Three hundred times a year, a 328 mm long RF box, 199 mm wide inside, needs a top that keeps the 13.56 MHz field in and a 12 mm finger out, and that comes off for yearly cleaning. From the top's centre, a 120 mm fan of 0.34 kg with its guard sits at x = -63.5 mm on four M4 screws, 105 mm square, and blows down; its lead enters at (114.5, -42.5), and an interlock lever must be pressed at (38, 37). Cross panels below have M3 threads at x = -155.5, 26.5 and 155.5, y = 0 and ±75.5; the long walls have M3 screw holes 10.5 mm down at x = -140.5, -57, 26.5 and 140.5; a detector and its adjusting holes occupy the front wall from x = 35 to 97, and air from the bay beyond x = 35 must leave through the top.

This lid must seal against RF and still let a 120 mm fan blow through it. It is 1.5 mm 5052 aluminium, turret punched and folded, with a clear conversion coat that conducts, so its screwed edges earth it.

- **Fan opening:** 85 hexagons, 10 mm across flats, with 1.5 mm webs. It is three quarters open, yet a 12 mm finger stays out and the metal grid holds the field back.
- **Other vents:** 348 holes of 3.8 mm in three fields let air out of the second bay.
- **Lips:** 15.5 mm deep, with pressed-in nuts for the eight wall screws. The front lip is interrupted from x = 34 to 99 mm, because the detector stands there.
- **Reliefs:** 2 mm slots beside each lip run 0.5 mm past the bend, so the sheet doesn't tear there.
- **Interlock:** the sheet is left plain over the lever.

Four more holes on a 71.5 mm square suit an 80 mm fan, set on 2 mm washers: its edge reaches 2 mm over the rim of the grommet for the first fan's lead, which stands 1.5 mm high.

The part in FreeCAD (millimetres):

```python
"""Cover: x and y from the top's centre, z up from the case's underside, so the top face lies at z = 102."""

import math

import FreeCAD as App
import Part
from FreeCAD import Vector

LENGTH, WIDTH, HEIGHT = 328, 202, 102
T, BEND_R = 1.5, 1.5
SETBACK = T + BEND_R
END, SIDE = LENGTH / 2, WIDTH / 2
INNER = SIDE - T
PLAY = 0.25  # a side, between the walls and what goes in between them
LIP_Y = INNER - PLAY
LIP_SCREW = 8.5
DIVIDER_X = 35  # its face in the control bay
SEAM_Y, SEAM_Z = (-75.5, 0, 75.5), (31, 75)
ROW_X = (-140.5, -57, DIVIDER_X - LIP_SCREW, 140.5)
COVER_SCREW_Z = 91.5
COVER_LIP, RELIEF_W, RELIEF_PAST = 15.5, 2, 0.5
COVER_LIPS = [(-1, -147, 34), (-1, 99, 147), (1, -147, 147)]  # side, from x, to x
SINK_D, SINK_HOLE = 6, 4
CLINCH = {3: 4.2, 4: 5.4}
VENT_D, VENT_COLUMN, VENT_ROW = 3.8, 4.72, 5.6
FIELD_X, FIELD_Y = 91, 64
GRILLE_AF, GRILLE_COLUMN, GRILLE_ROW = 10, 10, 11.5  # a honeycomb under the fan, three quarters open, keeps RF in
SPARE_FAN_PITCH = 71.5  # seat for an 80 mm fan
FAN_X = -63.5
FAN_PITCH = 105
GROMMET_AT, GROMMET_HOLE = (114.5, -42.5, HEIGHT), 6
Y, Z = Vector(0, 1, 0), Vector(0, 0, 1)


def square(pitch, u=0, v=0):
    return [(u + a * pitch / 2, v + b * pitch / 2) for a in (-1, 1) for b in (-1, 1)]


def vents(u, v, columns, du=VENT_COLUMN, dv=VENT_ROW):
    """Staggered holes about u, v; columns gives the number in each."""
    return [(u + (i - (len(columns) - 1) / 2) * du, v + (k - (n - 1) / 2) * dv) for i, n in enumerate(columns) for k in range(n)]


def on_lip(p, way):
    """The point of a lip's outer face behind a case screw."""
    return p - way * (T + PLAY * abs(way.y))


def seam(x):
    """The screws round a cross panel: point on the case's outside, outward axis."""
    return [(Vector(x, y, z), way) for z, way in ((0, -Z), (HEIGHT, Z)) for y in SEAM_Y] + [(Vector(x, s * SIDE, z), Y * s) for s in (-1, 1) for z in SEAM_Z]


def row(z):
    return [(Vector(x, s * SIDE, z), Y * s) for s in (-1, 1) for x in ROW_X]


SEAMS = {"Divider": seam(DIVIDER_X - LIP_SCREW), "Output panel": seam(LIP_SCREW - END), "End panel": seam(END - LIP_SCREW), "Cover": row(COVER_SCREW_Z)}
COVER_SINKS = [p for screws in SEAMS.values() for p, way in screws if way == Z]
GRILLE = vents(FAN_X, 0, [4, 7, 8, 9, 10, 9, 10, 9, 8, 7, 4], GRILLE_COLUMN, GRILLE_ROW)
COVER_HOLES = [(d, Z, [Vector(x, y, HEIGHT) for x, y in points]) for d, points in (
    (VENT_D, vents(FIELD_X, -FIELD_Y, [5, 6] * 7 + [5])),
    (VENT_D, vents(FIELD_X, 0, [11] + [12, 13] * 6 + [12, 11])),
    (VENT_D, vents(FIELD_X, FIELD_Y, [5, 6] * 7 + [5])),
    (CLINCH[3], square(SPARE_FAN_PITCH, FIELD_X)),
    (CLINCH[4], square(FAN_PITCH, FAN_X)),
    (GROMMET_HOLE, [GROMMET_AT[:2]]))] + [(CLINCH[3], way, [on_lip(p, way)]) for p, way in SEAMS["Cover"]]


def lip(corner, out, up, length, height, t=T, r=BEND_R):
    """A square bend and its leg; corner is the middle of the sharp outside edge."""
    axis = out.cross(up)
    start = corner - axis * (length / 2)

    def point(u, v):
        return start + out * u + up * v

    def on_bend(radius):
        k = radius * math.sqrt(0.5)
        return point(-r - t + k, r + t - k)

    edges = [
        Part.Arc(point(-r - t, 0), on_bend(r + t), point(0, r + t)),
        Part.LineSegment(point(0, r + t), point(0, height)),
        Part.LineSegment(point(0, height), point(-t, height)),
        Part.LineSegment(point(-t, height), point(-t, r + t)),
        Part.Arc(point(-t, r + t), on_bend(r), point(-r - t, t)),
        Part.LineSegment(point(-r - t, t), point(-r - t, 0)),
    ]
    return Part.Face(Part.Wire([e.toShape() for e in edges])).extrude(axis * length)


def punches(holes, sinks=()):
    """What the round punches and the countersink take out of a sheet."""
    depth = (SINK_D - SINK_HOLE) / 2
    sink = Part.makeCone(SINK_HOLE / 2, SINK_D / 2, depth, Vector(0, 0, -depth))
    sink = sink.fuse(Part.makeCylinder(SINK_HOLE / 2, 2 * T, Vector(0, 0, -T)))
    return [Part.makeCylinder(d / 2, T, p, -way) for d, way, points in holes for p in points] + [sink.translated(p) for p in sinks]


def notch(x, width, s, depth):
    """A cut of the given depth into the sheet's edge on side s, from x on."""
    return Part.makeBox(width, 2 * depth, T, Vector(x, s * LIP_Y - depth, HEIGHT - T))


notches = []
for s, a, b in COVER_LIPS:
    notches.append(notch(a, b - a, s, SETBACK))
    notches.append(notch(a - RELIEF_W, RELIEF_W, s, SETBACK + RELIEF_PAST))
    notches.append(notch(b, RELIEF_W, s, SETBACK + RELIEF_PAST))

corner_r = GRILLE_AF / 2 / math.cos(math.pi / 6)
corners = [Vector(corner_r * math.cos(k * math.pi / 3), corner_r * math.sin(k * math.pi / 3), HEIGHT - T) for k in range(6)]
hexagon = Part.Face(Part.makePolygon(corners + corners[:1])).extrude(Z * T)
grille = [hexagon.translated(Vector(x, y, 0)) for x, y in GRILLE]

cover = Part.makeBox(LENGTH, 2 * LIP_Y, T, Vector(-END, -LIP_Y, HEIGHT - T)).cut(notches)
cover = cover.fuse([lip(Vector((a + b) / 2, s * LIP_Y, HEIGHT), Y * s, -Z, b - a, COVER_LIP) for s, a, b in COVER_LIPS]).removeSplitter()
cover = cover.cut(grille + punches(COVER_HOLES, COVER_SINKS))

result = cover
Part.show(result)
```
